After winding, each of a motor's eighteen stator slots must be shut toward the rotor, so no wire can slip out or touch the steel. The stack is 55 mm long, and its slot liners stand out 3 mm at each end. Measured from the axis, a slot begins at 25.6 mm behind a 1.8 mm opening. There, 4.17 mm is free between the liner's two sides, which spread by 10 degrees each going outward. The liner is open toward the rotor. The closure may take up to 4.5 mm of the slot's depth at the sides, but little in the middle, where the copper lies. It goes in from the end, sees 600 V and about 135 °C, and is later soaked in resin. That makes 90,000 a year.

A flat strip would close the opening but leave wire a short way round its edges to the steel. A channel does better: its back bridges the opening and its legs lie inside the liner, with 2.8 mm of straight overlap on each side.

The wall is 0.5 mm, stiff enough to bridge 1.8 mm while costing the copper little depth. The back is 4.07 mm wide, 0.1 mm less than the room, and the 3.5 mm legs spread with the slot. The channel so slides in with 0.05 mm free on each side. It doesn't spring against the liner: until the resin sets, only the wire packed behind it keeps it from sliding. At 61 mm it is as long as the liner.

The section never changes, so it is drawn as a long PET channel and sawn to length. PET softens above about 75 °C, so the channel must be crystallised and heat-set before it is sawn. It then keeps its shape at 135 °C and the resin locks it, but its ageing there has to be tested.

The part in CadQuery (millimetres):

```python
"""Slot wedge."""

import math
import cadquery as cq

GLUE = 0.05
SLOTS = 18
SLOT_ANGLE = 360 / SLOTS
SHEET_T = 0.5
STATOR = dict(outside=80, bore=49.5, opening=1.8, lip=25.6, bottom=35, tooth=4.2, sheets=110)
STACK_L = STATOR["sheets"] * SHEET_T
LINER_T = 0.25
LINER_L = STACK_L + 6
WEDGE = dict(t=0.5, leg=3.5, radius=0.3)  # a channel whose legs lap inside the liner's


def polar(radius, angle):
    return radius * math.cos(math.radians(angle)), radius * math.sin(math.radians(angle))


def slot_corner(core, inset, lip):
    """The lip end of one side of a slot between parallel teeth, lying on +x."""
    cos, sin = polar(1, SLOT_ANGLE / 2)
    return lip, (lip * sin - core["tooth"] / 2 - inset) / cos


def bend(corner, radius):
    """Where a rounded corner of the channel meets its leg and its web."""
    reach = radius * math.tan(math.radians(45 - SLOT_ANGLE / 4))
    leg = corner + cq.Vector(*polar(reach, SLOT_ANGLE / 2))
    return (leg.x, leg.y), (corner.x, corner.y - reach)


def across(point):
    """The same point on the slot's other side."""
    return point[0], -point[1]


LINER_LIP = STATOR["lip"] + GLUE
WEDGE_INSET = 2 * GLUE + LINER_T


def wedge_section(plane):
    """The channel that shuts a slot on +x."""
    t, radius = WEDGE["t"], WEDGE["radius"]
    outer, inner = (cq.Vector(*slot_corner(STATOR, WEDGE_INSET + d, LINER_LIP + d)) for d in (0, t))
    tip = outer + cq.Vector(*polar(WEDGE["leg"], SLOT_ANGLE / 2))
    inner_tip = tip + cq.Vector(*polar(t, SLOT_ANGLE / 2 - 90))
    tip, inner_tip = (tip.x, tip.y), (inner_tip.x, inner_tip.y)
    outer_leg, outer_web = bend(outer, radius + t)
    inner_leg, inner_web = bend(inner, radius)
    return (
        plane.moveTo(*inner_tip)
        .lineTo(*tip)
        .lineTo(*outer_leg)
        .tangentArcPoint(outer_web, relative=False)
        .lineTo(*across(outer_web))
        .tangentArcPoint(across(outer_leg), relative=False)
        .lineTo(*across(tip))
        .lineTo(*across(inner_tip))
        .lineTo(*across(inner_leg))
        .tangentArcPoint(across(inner_web), relative=False)
        .lineTo(*inner_web)
        .tangentArcPoint(inner_leg, relative=False)
        .close()
    )


wedge = wedge_section(cq.Workplane("XY", origin=(0, 0, -LINER_L / 2))).extrude(LINER_L)

result = wedge
```
